A cleanroom robot's column, 112 mm across, slides up and down through the top of its body at 300 mm/s. Design the ring that narrows this opening, so that a fan below, good for 10 l/s in free air, keeps drawing air inward even while the descending column displaces 3 l/s. Measured from the column's axis, the ring lies in a recess 197 mm across and 3 mm deep, round a 120 mm bore, with six M3 threads at 90 mm radius. In an overrun the robot's head comes down to 2 mm above the recess's rim, and nothing may shed particles. 300 are needed a year.

A lip that touches the column would wear and shed particles, so the ring leaves a gap and lets the fan do the sealing. With a bore of 114 mm the gap is 1 mm all round. Its area is about π × 113 × 1 = 355 mm², against some 1,460 mm² for the open 120 mm bore, so the same inward speed takes only a quarter of the air.

The outline is flat and round, which suits laser cutting from 3 mm 5052-H32 sheet, then nickel plating. The sheet fills the recess flush without facing. At 196 mm across, the ring drops into its recess with 0.5 mm to spare all round.

Six countersunk M3 screws keep the top smooth under the head. Each countersink is about 1.7 mm deep, which leaves 1.3 mm of sheet below it. Inside the recess the ring overhangs the 120 mm bore by only 3 mm, so it stays stiff.

The part in CadQuery (millimetres):

```python
"""Seal ring."""

import cadquery as cq

CLEARANCE = {3: 3.4, 4: 4.5, 5: 5.5, 6: 6.6, 8: 9}
SUNK_HEAD = 2.24  # ISO 10642, times the thread
SEAL_R, SEAL_T, SEAL_SCREW_R = 98, 3, 90
COLUMN_D = 112

result = (
    cq.Workplane("XY")
    .circle(SEAL_R)
    .circle(COLUMN_D / 2 + 1)
    .extrude(SEAL_T)
    .faces(">Z")
    .workplane(origin=(0, 0, SEAL_T))
    .polarArray(SEAL_SCREW_R, 0, 360, 6)
    .cskHole(CLEARANCE[3], SUNK_HEAD * 3, 90)
)
```
